The rod carries an air cylinder's force from the piston to a screwed-in end piece, and it has to be hollow. Datum: its front end.
- End piece: 19 mm collar against the front end; 16.36 mm pilot 4 long; then M16 x 1 thread to 28 deep.
- Piston: seats on a shoulder at 167, in a 20 mm counterbore 2 deep, followed by 13.5 mm of M18 x 1 thread.
- A fixed probe tube, 12.7 mm across, enters from the piston end and reaches to 49 when the rod is in.
- The outside slides in a 20 mm bronze bush and a polyurethane lip seal at up to 1 m/s.
- Push 1,963 N, pull 1,649 N; end blows of 10 kN either way.
- The front part works in open workshop air. 3,000 a year.

A drawn C45 tube already has the hole, so no 180 mm bore needs drilling. It is turned and threaded at both ends, ground centreless and hard chromed against wear and rust. Ground to 19.92 mm, it reaches 19.95 with 15 µm of chrome, which leaves 0.05 mm of play in the bush.

The 14 mm bore clears the probe by 0.65 mm all round. The front end is opened to a 16.4 mm pilot, which centres the end piece, and M16 x 1 behind it.

At the piston end an M18 x 1 stub, 13 mm long, stands behind the shoulder. The fine pitch saves wall. The weakest section is the stub's relief, 16.6 mm over the 14 mm bore: 62 mm², so a 10 kN blow in tension gives at least 160 MPa. The relief is ramped and has a 0.4 mm radius, to ease the stress there.

The part in CadQuery (millimetres):

```python
"""Piston rod."""

import math
import cadquery as cq

STROKE = 100
ROD_D = 20
BODY_L = 106 + STROKE  # ISO 15552 l8
CAP_L = 29.5
ROD_OUT = 37  # ISO 15552 WH
LEAD = 0.5  # lead-in chamfer
EDGE = 0.3  # broken edge
REAR_X = BODY_L - CAP_L
REAR_SPIGOT_L = 8.5
COLLAR_D = 19
COLLAR_L = 10
PLUG_PILOT_D = 16.4
PLUG_THREAD = 16
FINE_PITCH = 1
FINE_EDGE = 0.8
PISTON_L = 30
ROD_SEAT_L, PISTON_THREAD = 2, 18
PISTON_X = REAR_X - REAR_SPIGOT_L - PISTON_L
ROD_PLAY = 0.08  # 0.05 in the bush once 15 microns of chrome are on
ROD_BORE_D = 14  # clears the probe
ROD_PILOT_L, ROD_TAP_L, ROD_CORE_L = 5, 30, 35  # for the rod end
ROD_STUB_L = 13  # for the piston; its 10 turns are stronger than the tube at the relief
ROD_RELIEF_D, ROD_RELIEF_L, ROD_RAMP_L, ROD_RELIEF_R = 16.6, 2.5, 1.3, 0.4
ROD_X = COLLAR_L - ROD_OUT
ROD_SHOULDER = PISTON_X + ROD_SEAT_L - ROD_X
ROD_L = ROD_SHOULDER + ROD_STUB_L


def circles(part, d):
    """A turned piece's round edges of that diameter."""
    return part.edges("%CIRCLE").filter(lambda edge: math.isclose(2 * edge.radius(), d))


ROD_RELIEF = [
    (ROD_SHOULDER, ROD_RELIEF_D / 2),
    (ROD_SHOULDER + ROD_RELIEF_L - ROD_RAMP_L, ROD_RELIEF_D / 2),
    (ROD_SHOULDER + ROD_RELIEF_L, PISTON_THREAD / 2),
]

outside, stub, core = (ROD_D - ROD_PLAY) / 2, PISTON_THREAD / 2, (PLUG_THREAD - FINE_PITCH) / 2
rod = (
    cq.Workplane("XY")
    .polyline([
        (0, COLLAR_D / 2),
        (2 * LEAD, outside),
        (ROD_SHOULDER, outside),
        *ROD_RELIEF,
        (ROD_L - FINE_EDGE, stub),
        (ROD_L, stub - FINE_EDGE),
        (ROD_L, ROD_BORE_D / 2 + EDGE),
        (ROD_L - EDGE, ROD_BORE_D / 2),
        (ROD_CORE_L, ROD_BORE_D / 2),
        (ROD_CORE_L, core),
        (ROD_TAP_L, core),
        (ROD_TAP_L, PLUG_THREAD / 2),
        (ROD_PILOT_L + (PLUG_PILOT_D - PLUG_THREAD) / 2, PLUG_THREAD / 2),
        (ROD_PILOT_L, PLUG_PILOT_D / 2),
        (EDGE, PLUG_PILOT_D / 2),
        (0, PLUG_PILOT_D / 2 + EDGE),
    ])
    .close()
    .revolve(360, (0, 0, 0), (1, 0, 0))
)
rod = circles(rod, ROD_RELIEF_D).fillet(ROD_RELIEF_R)

result = rod
```
